- This piece covers the back of the little finger's outer half in an air-powered exercise glove, and carries the end of a bellows actuator.
- Datum: middle of the edge nearest the hand; x toward the fingertip.
- At x 0 it butts against a knuckle panel 22 mm wide. A tape 10 mm wide bridges the joint and reaches to x 15.
- Three plastic feet 15 mm wide stand on it, centred at x 0, 13.6 and 27.2. The last one's toe ends at x 37.2.
- Below it lies the finger's pocket, with a flange 4.5 mm wide round the sides and tip; the flange's outer edge is 22 mm across and ends at x 48.
- The bellows pushes the last foot toward the tip with 9.2 N, and this piece pulls it back.
- Number needed: 20,000 a year.

What matters is that the cloth doesn't stretch lengthwise. The bellows can only curl the finger if its underside keeps its length, so the 9.2 N thrust has to come back through this panel. I cut it from 1.5 mm laminate on a steel-rule die, with the firm direction along the finger. Over the 22 mm width the pull is 9.2 / (22 × 1.5) = 0.28 MPa.

The outline follows the seam: 22 mm wide, to run on from the knuckle panel, and 48 mm long, to end with the pocket's flange. That leaves 3.5 mm beside each foot, and the needle row runs there, 3 mm from the cut edge. The tip has corners of 10.5 mm, so the overedge seam goes round in one run. The near edge is straight and has no allowance, because the joint is butted over the tape and lies flat under the first foot.

The part in CadQuery (millimetres):

```python
"""Short stall back."""

import cadquery as cq

BACK_T = 1.5
STALL_W = 22
SHORT_STALL = 48
EDGE = STALL_W / 2

result = (
    cq.Workplane("XY")
    .box(SHORT_STALL, STALL_W, BACK_T, centered=(False, True, False))
    .edges("|Z and >X")
    .fillet(EDGE - 0.5)
)
```
